This is the side panel, away from the leg, of the cloth sleeve round an inflated knee bellows. The sleeve takes all the tension; a bladder inside holds 125 kPa, and 150 at worst. Over a side about 90 mm deep that is roughly 7 N per mm of cloth.

Measure from the knee axis, with angles from the rear upward. The sleeve's ends lie flat on plates parallel to the planes at +50° and -64°, 13.6 mm outside them. From this position the ends open by another 15° and close by 100°. A rigid ring surrounds the sleeve at -3.5°: its opening runs from 46.7 to 137.5 mm from the axis and is 26.2 mm to each side of the middle plane at its ends. Elsewhere stay between 36 and 140 mm from the axis and within 35 mm of the middle plane. A strip round the sleeve's edge joins this panel to its twin. Panel and strip meet edge to edge, and both are sewn to a 20 mm woven nylon tape inside the corner, half on each, so the panel needs no seam allowance. We need 150 a year.

The panel must be strong when blown up, yet neither go tight at the straight knee nor bunch up at the bent one. I choose 0.3 mm woven nylon, cut flat by laser and folded like a fan, so no forming tool is needed.

Nineteen folds lie between the two end edges, all fanning from the line where the sleeve's ends would meet. Their half width at the outer edge alternates, mostly between 16.5 and 32 mm. Over most of the fan the cloth is more than one and a half times as long as the arc it spans. Opening from 114° to 129° needs only 1.13 times, so there is slack to spare.

Where the side steps outward, its fold is shorter, 48 to 122 mm from the axis instead of 41 to 138. The joining strip can then fold in as the side folds out. At the ring the fold is 24.5 mm from the middle, inside the opening.

The model, in FreeCAD:

```python
"""Outer sleeve half."""

import math
import FreeCAD as App
import Part
from FreeCAD import Vector

THIGH_ANGLE, SHANK_ANGLE = 50, -64
PLATE_Z = 14
PLATE_W = 66
COVER_T = 0.25
CLOTH = 0.3
SLEEVE_Z = PLATE_Z - COVER_T - CLOTH / 2
CREST, TROUGH, WAIST = (41, 138, 16.5), (48, 122, 32), (47.1, 137, 24.5)
PLEATS = [(THIGH_ANGLE, 44, 131, 24), (41, 46, 121, 29), *[(35 - 4.7 * k, *(TROUGH if k % 2 else CREST)) for k in range(8)], (-4, *WAIST),
          *[(-10.5 - 5.5 * k, *(CREST if k % 2 else TROUGH)) for k in range(7)], (-49, 41, 133, 17), (-55, 44, 118, 28.5), (SHANK_ANGLE, 41, 125, 24)]
FAN_Y, PLEAT_R = 23, 1.5 * CLOTH  # half width where the folds would meet; radius of a fold


def sin(angle):
    return math.sin(math.radians(angle))


def cos(angle):
    return math.cos(math.radians(angle))


def polar(r, angle):
    return r * cos(angle), r * sin(angle)


def folds(shift=0):
    """The inner and the outer end of each fold in the sleeve's side toward the leg, both moved by shift toward the fold's middle."""
    x, z = polar(-SLEEVE_Z / sin((THIGH_ANGLE - SHANK_ANGLE) / 2), (THIGH_ANGLE + SHANK_ANGLE) / 2)
    apex, ends = Vector(x, FAN_Y, z), []
    for angle, start, end, half in PLEATS:
        along = x * cos(angle) + z * sin(angle)
        near, far = (math.sqrt(along ** 2 - x ** 2 - z ** 2 + r ** 2) - along for r in (start, end))
        line = Vector(cos(angle), (half - FAN_Y) / far, sin(angle))
        ends.append((apex + line * (near + shift), apex + line * (far - shift)))
    return ends


def sleeve_plan():
    """The corners of the sleeve as seen along the knee axis: down the outer wall and up the inner one."""
    inner, outer = zip(*folds())
    return [Vector(p.x, 0, p.z) for p in (*outer, *reversed(inner))]


def polygon_face(corners):
    return Part.Face(Part.makePolygon([*corners, corners[0]]))


def pleated(inset):
    """All that lies between the sleeve's two pleated sides, that far inside the middle of their cloth; it reaches past the gusset all round. Its folds are rounded."""
    lines = folds(-CREST[0] + 8)
    normals = [(b - a).cross(c - a).normalize() for (a, b), (c, _) in zip(lines, lines[1:])]
    mitres = [(m + n) * (inset / (1 + m.dot(n))) for m, n in zip([normals[0], *normals], [*normals, normals[-1]])]
    lines = [[p - mitre for p in line] for line, mitre in zip(lines, mitres)]
    lines[0], lines[-1] = [[p + (p - q) / 5 for p, q in zip(lines[i], lines[j])] for i, j in ((0, 1), (-1, -2))]
    frames = [[a, b, Vector(b.x, -b.y, b.z), Vector(a.x, -a.y, a.z)] for a, b in lines]
    facets = [[a[k - 1], a[k], b[k], b[k - 1]] for a, b in zip(frames, frames[1:]) for k in range(4)]
    room = Part.Solid(Part.Shell([polygon_face(corners) for corners in (frames[0], *facets, frames[-1])]))

    base, axis = Vector(0, -PLATE_W, 0), Vector(0, 1, 0)
    ring = Part.makeCylinder(CREST[1] + 4, 2 * PLATE_W, base, axis).cut(Part.makeCylinder(CREST[0] - 4, 2 * PLATE_W, base, axis))
    room = room.common(ring)

    for first, radius in ((1, PLEAT_R - inset), (2, PLEAT_R + inset)):
        axes = [(Vector(a.x, side * a.y, a.z), Vector(b.x - a.x, side * (b.y - a.y), b.z - a.z)) for a, b in lines[first:-1:2] for side in (1, -1)]
        edges = [edge for edge in room.Edges
                 if any(all(v.Point.distanceToLine(start, along) < 0.01 for v in edge.Vertexes) for start, along in axes)]
        room = room.makeFillet(radius, edges)
    return room


def plan_outline():
    """The sleeve's plan with rounded corners."""
    corners = sleeve_plan()
    arcs = []
    for before, corner, after in zip([corners[-1], *corners], corners, [*corners[1:], corners[0]]):
        u, v = (before - corner).normalize(), (after - corner).normalize()
        half = u.getAngle(v) / 2
        reach = PLEAT_R / math.tan(half)
        middle = corner + (u + v).normalize() * (PLEAT_R / math.sin(half) - PLEAT_R)
        arcs.append((corner + u * reach, middle, corner + v * reach))
    edges = []
    for arc, following in zip(arcs, [*arcs[1:], arcs[0]]):
        edges.append(Part.Arc(*arc).toShape())
        edges.append(Part.LineSegment(arc[2], following[0]).toShape())
    return Part.Face(Part.Wire(edges))


def make_inner_sleeve_half():
    """A flat sector of cloth, folded like a fan."""
    side = plan_outline().extrude(Vector(0, PLATE_W, 0))
    side = side.common(pleated(-CLOTH / 2))
    return side.cut(pleated(CLOTH / 2))


result = make_inner_sleeve_half().mirror(Vector(0, 0, 0), Vector(0, 1, 0))
Part.show(result)
```
